Design the housing for two sensors on the robot's front panel. Datum: the panel's face and the scanner's axis. The panel is 2 mm sheet, flat for 94 mm across its middle, and bends back by 30 degrees on either side. The scanner's body is 52 x 51 mm and 22 mm deep. A 46 mm barrel, 40 mm long, must look out ahead, and four M3 threads sit round it at 44 x 40 mm. The depth camera is 90 mm wide, 25 tall and 25 deep, with its centre 41.5 mm below the scanner's axis and two M3 threads 45 mm apart in its underside. It looks through a clear pane of 88 x 23 x 1.5 mm with 8 mm corners. Both have a plug at the back that needs about 30 mm. Leads enter by a panel opening 48 mm wide, from 51 mm below the axis to 13 above. Customers may add a guard beside the scanner. Rain to IP55; 80 a year.

With a stepped outline, a window rebate and bosses on three sides, 80 a year suit sintered PA12, painted, better than a mould or a folded box.

The hood is a shell with 3 mm walls, open to the panel. It is 100 mm wide round the camera and steps in to 80 round the scanner. Both sensors sit against the front wall, and a depth of 62 mm leaves 37 mm behind the scanner and 34 behind the camera for the plugs.

The scanner's barrel passes a 46.8 mm hole. The pane drops into a rebate 1.5 mm deep, flush with the front, and is glued to a ledge about 3 mm wide. The camera is screwed through the floor.

Four bosses at the back take M4 inserts, so the fixing screws come from inside the body. Two M3 inserts in each upper flank are for the guard. Their holes run through into the hood, so M3 x 6 screws with threadlocker blank them until a guard is fitted.

Against rain, the hood's rim, the scanner's face and the heads of the sensors' screws are bedded in non-setting sealant. Round the camera the side walls stand over the panel's bends, with a gap of up to 0.8 mm that the sealant must fill.

The model, in OpenSCAD:

```openscad
// Sensor hood, in the robot's axes: X ahead, Y left, Z up. The panel's face is at x = 264, the scanner's axis at y = 0, z = 529.

$fn = 96;
eps = 0.01;

SIDES = [-1, 1];
KEEL_X = 262;
SHEET = 2;
HOOD_X = 326;
HOOD_Z = [472, 558];
HOOD_HALF = 50;
HOOD_PANE = [-44, 44, HOOD_Z[0] + 4, HOOD_Z[0] + 27, 8];
PANE_T = 1.5;
WALL = 3;
CLEARANCE = 3.4;
INSERT_L = [[3, 5], [4, 6]];

SCANNER_Z = 529;
DEPTH_CAMERA_X = HOOD_X - 15.5;

x0 = KEEL_X + SHEET;
z0 = HOOD_Z[0];
z1 = HOOD_Z[1];

half = [[HOOD_HALF, z0], [HOOD_HALF, 504], [40, 514], [40, z1]];
inner = [[HOOD_HALF - WALL, z0 + WALL], [HOOD_HALF - WALL, 502.5], [37, 512.5], [37, z1 - WALL]];

// A half outline and its mirror image in u.
function both_sides(corners) =
    concat(corners, [for (i = [len(corners) - 1 : -1 : 0]) [-corners[i][0], corners[i][1]]]);

// Rounds the outer corners, then the inner ones.
module rounded(r) {
    offset(r = -r) offset(delta = r)
        offset(r = r) offset(delta = -r)
            children();
}

// The rounded outline of the pane, grown by an amount.
module pane(amount) {
    r = HOOD_PANE[4];
    offset(r = r + amount)
        translate([HOOD_PANE[0] + r, HOOD_PANE[2] + r])
            square([HOOD_PANE[1] - HOOD_PANE[0] - 2 * r, HOOD_PANE[3] - HOOD_PANE[2] - 2 * r]);
}

// Extrudes a sketch in (y, z).
module along(from, to) {
    translate([from, 0, 0])
        rotate([90, 0, 90])
            linear_extrude(to - from)
                children();
}

// A hole up along Z, open at both ends.
module hole(diameter, depth) {
    translate([0, 0, -eps])
        cylinder(d = diameter, h = depth + 2 * eps);
}

// A boss for a threaded insert; its root may start inside a wall.
module insert_boss(d, root = 0) {
    translate([0, 0, root])
        cylinder(d = 2 * d + 3, h = lookup(d, INSERT_L) + 1.5 - root);
}

module insert_hole(d) {
    hole(d + 1, lookup(d, INSERT_L) + 1.5);
}

module at_hood_screws() {
    for (y = [-33, 33], z = [513, 551])
        translate([x0, y, z]) rotate([0, 90, 0]) children();
}

module at_hood_side_screws() {
    for (s = SIDES, z = [529, 542])
        translate([HOOD_X - 10, s * 40, z]) rotate([s * 90, 0, 0]) children();
}

module at_scanner_screws() {
    for (y = [-22, 22], z = [-20, 20])
        translate([HOOD_X - WALL, y, SCANNER_Z + z]) rotate([0, 90, 0]) children();
}

module at_depth_screws() {
    for (y = [-22.5, 22.5])
        translate([DEPTH_CAMERA_X, y, z0]) children();
}

module shell() {
    difference() {
        along(x0, HOOD_X) rounded(4) polygon(both_sides(half));
        along(x0 - eps, HOOD_X - WALL) polygon(both_sides(inner));
        along(HOOD_X - WALL - eps, HOOD_X + eps) pane(-3);
        along(HOOD_X - PANE_T, HOOD_X + eps) pane(0.4);
        translate([HOOD_X - WALL, 0, SCANNER_Z]) rotate([0, 90, 0]) hole(46.8, WALL);
    }
}

difference() {
    union() {
        shell();
        at_hood_screws() insert_boss(4);
        at_hood_side_screws() insert_boss(3, root = WALL / 2);
    }
    at_hood_screws() insert_hole(4);
    at_hood_side_screws() insert_hole(3);
    at_scanner_screws() hole(CLEARANCE, WALL);
    at_depth_screws() hole(CLEARANCE, WALL);
}
```
